The base of a wheeled service robot is a shallow steel tray with a thick plate above it. Six posts join the two and hold them parallel.

- Datum: the upper face of the tray's floor, which is 3 mm thick.
- The underside of the top plate, 10 mm thick, lies 111 mm above it.
- Both have a 6.6 mm hole on each post's axis.
- One post may have to take the whole loaded robot, 1,200 N in compression.
- Wiring and power units leave a free space 30 mm across round each axis.
- The top plate must come off for repair.
- Dry indoor use; 300 posts a year.

The length does the work here: 111 mm between two faces, the same on all six. I saw round aluminium 6061 bar and face both ends square, so the outside needs no machining.

The neighbours' holes suit M6. Each end gets a blind M6 thread, about 14 mm of it, so the top plate unscrews while the post stays on the tray.

A 16 mm bar leaves 5 mm of metal round the thread and a broad face to clamp on. Load is no issue: 1,200 N on the 173 mm² left beside the thread is 7 MPa. The 0.5 mm chamfers keep burrs off the seats. Anodising protects the surface.

The model, in FreeCAD:

```python
"""Chassis post."""

import math
import FreeCAD as App
import Part
from FreeCAD import Vector

THREADS = {2: (0.4, 2.4, 3.8, 4.4, 1.5), 2.5: (0.45, 2.9, 4.5, 5, 2), 3: (0.5, 3.4, 5.5, 6, 2.5), 4: (0.7, 4.5, 7, 7.6, 3), 5: (0.8, 5.5, 8.5, 9.4, 4), 6: (1, 6.6, 10, 11, 5), 8: (1.25, 9, 13, 14, 6)}
DRILL_POINT = 118
TRAY_T = 3
TRAY_Z = 36
FLOOR_Z = TRAY_Z + TRAY_T
TOP_Z = 150
CHASSIS_POST = (16, TOP_Z - FLOOR_Z, 6)


def thread_depth(d):
    return 2 * d + 1


def tapped(d, depth=None):
    """Blind tapped hole, down from the origin, for a screw that goes so deep; the tap goes further, and the drill further still."""
    reach, pitch = depth or thread_depth(d), THREADS[d][0]
    core, depth, floor = (d - pitch) / 2, reach + 1.3 * pitch, reach + 3 * pitch
    point = core / math.tan(math.radians(DRILL_POINT / 2))
    thread = Part.makeCylinder(d / 2, depth, Vector(0, 0, -depth))
    drill = Part.makeCylinder(core, floor - depth, Vector(0, 0, -floor))
    tip = Part.makeCone(0, core, point, Vector(0, 0, -floor - point))
    return thread.multiFuse([drill, tip])


def make_post(d, length, thread):
    post = Part.makeCylinder(d / 2, length)
    post = post.makeChamfer(0.5, [e for e in post.Edges if isinstance(e.Curve, Part.Circle)])
    hole = tapped(thread)
    post = post.cut(hole.translated(Vector(0, 0, length)))
    return post.cut(hole.mirror(Vector(0, 0, 0), Vector(0, 0, 1)))


result = make_post(*CHASSIS_POST)
Part.show(result)
```
